A pendant's horizontal bar needs steadying near its inner end, from a hub above it. Datum: the hub's vertical axis and the bar's axis.

The hub is 39 mm across and has a horizontal 10.1 mm cross hole, 145 mm above the bar. Wires run down a 7 mm bore on the hub's axis and must not be touched. On the bar, 74 mm out, sits a ball of 15 mm radius with a vertical 10.1 mm hole that goes on through the top of the bar, a tube of 18 mm with a 1 mm wall. A 5 mm wire sleeve lies on the bar's axis.

In the worst case the bar pushes up here with 60 N. The frame is mild steel, torch-brazed and then plated, and everything shows. We need 3,000 a year.

Two holes at right angles, one in the hub's side and one in the bar's top, can be joined by a single tube with one square bend. I use mild steel tube, 10 mm across with a 1 mm wall, which fits both holes with 0.1 mm for the braze.

The bend has a 30 mm radius, three diameters, so the thin wall bends without collapsing. That leaves straight ends of 34 and 108 mm, and only straight tube enters the holes.

The upper end stops 10 mm from the hub's axis. It has 9.5 mm of seat and stays 6.5 mm clear of the wire bore. The lower end stops 7 mm above the bar's axis, just through the tube's wall and 4.5 mm clear of the sleeve.

The push bends the tube most where it leaves the hub: 60 N × 54.5 mm / 58 mm³ = 56 MPa.

The part in CadQuery (millimetres):

```python
"""Small arm. The origin is the centre of its upper end, 10 mm from the hub's axis and 145 mm above the bar's; y points outward along the bar, z up."""

import cadquery as cq

BAR_Z = 200
YOKE_Y = 74
YOKE_D, YOKE_WALL, YOKE_R, YOKE_Z = 10, 1, 30, 345
YOKE_START = 10
PEG_Z = 7

path = (
    cq.Workplane("YZ")
    .lineTo(YOKE_Y - YOKE_START - YOKE_R, 0)
    .tangentArcPoint((YOKE_Y - YOKE_START, -YOKE_R), relative=False)
    .lineTo(YOKE_Y - YOKE_START, BAR_Z + PEG_Z - YOKE_Z)
)

arm = (
    cq.Workplane("XZ")
    .circle(YOKE_D / 2)
    .circle(YOKE_D / 2 - YOKE_WALL)
    .sweep(path)
)

result = arm
```
